On top of a drone's mast, a flat floor carries a round satellite and compass unit, 46 mm across, stuck down with a 36 mm disc of tape. The centre of that disc is the datum, and x points to the aircraft's tail. Two mast fittings, 6 mm across, meet the underside at (0, 25) and (0, -25), each with an M3 screw from above. Four 6 mm spacers stand on top at x = 22.5 or -22.5 and y = 26 or -26, held by M3 screws from below. The unit has two pegs, 2.2 mm thick, at radius 19.6 and at 0 and 160 degrees. They reach 1.4 mm below the floor's top face and must fix the compass's direction. All told it bears about 1 N, in sun and wind, with no magnetic material allowed.

With 1 N to carry, the floor's thickness follows from the pegs: 1.6 mm takes their 1.4 mm without letting them through. Circuit-board laminate comes in that thickness, is stiff and not magnetic, and is routed to any outline without a tool.

The plate is about 54 x 60 mm, with its two long sides slightly bowed. Six 3.2 mm holes take the M3 screws, with 3.8 mm from the corner holes' centres to the edge. The two peg holes are 2.4 mm wide, 0.2 mm over the pegs. Because they lie at 0 and 160 degrees and not opposite each other, the compass fits the floor's top face in one direction only.

The floor itself, though, fits the mast in four ways, since its screw holes are symmetrical. Turned end for end it sets the compass 180 degrees wrong, and upside down 20 or 160 degrees wrong. A 6 mm arrow is therefore printed on the top face, centred at (-15, 25) where the unit leaves it in sight, and pointing to -x. The floor is fitted with the arrow up and toward the aircraft's nose. The arrow shows the right way but does not bar the other three, so it is checked again once the floor is on the mast.

Four notches, 6 mm wide, are cut in from the short sides. Between each pair a 9 mm tongue remains, which covers the mast fitting. There are also eight 3.5 mm holes.

The model, in CadQuery:

```python
"""Cage floor, top face up. x = y = 0 at the tape's centre, z = 0 on the underside."""

import math
import cadquery as cq

PLATE_T = 1.6
ROD_AT = 25
CAGE_HOLES = (22.5, 26)
CAGE_EDGE = 3.8
CAGE_BULGE = 1
CAGE_NOTCH, CAGE_NOTCH_AT, CAGE_LIGHT_D, CAGE_LIGHTS = 6, (7.5, 20), 3.5, ((15, 17), (20, 12))
PEG_D = 2.2
PEG_AT = 19.6
PEG_ANGLES = (0, 160)
PEG_PLAY = 0.2
SIDES = (1, -1)


def polar(radius, angle):
    return radius * math.cos(math.radians(angle)), radius * math.sin(math.radians(angle))


RODS = [(0, s * ROD_AT) for s in SIDES]
CAGE_CORNERS = [(a * CAGE_HOLES[0], b * CAGE_HOLES[1]) for a, b in ((1, 1), (-1, 1), (-1, -1), (1, -1))]
PEGS = [polar(PEG_AT, angle) for angle in PEG_ANGLES]


def cage_outline():
    x, y = (v + CAGE_EDGE for v in CAGE_HOLES)
    corners = [(x + CAGE_BULGE, 0), (x, y), (-x, y), (-x - CAGE_BULGE, 0), (-x, -y), (x, -y)]
    return (
        cq.Sketch()
        .polygon(corners + corners[:1])
        .vertices(">X or <X")
        .fillet(200)
        .reset()
        .vertices(">Y or <Y")
        .fillet(CAGE_EDGE)
        .reset()
    )


x, y = CAGE_NOTCH_AT
plate = (
    cq.Workplane("XY")
    .placeSketch(cage_outline())
    .extrude(PLATE_T)
    .faces(">Z")
    .workplane(origin=(0, 0, 0))
    .pushPoints([(a * x, b * (y + 10)) for a in SIDES for b in SIDES])
    .slot2D(20 + CAGE_NOTCH, CAGE_NOTCH, 90)
    .cutBlind(-PLATE_T)
    .pushPoints([(a * x, b * y) for x, y in CAGE_LIGHTS for a in SIDES for b in SIDES])
    .hole(CAGE_LIGHT_D)
    .pushPoints(PEGS)
    .hole(PEG_D + PEG_PLAY)
    .pushPoints(CAGE_CORNERS + RODS)
    .hole(3.2)
)
# Printed on the top face: a 6 mm arrow, centred at (-15, 25), that points to -x, the nose

result = plate
```
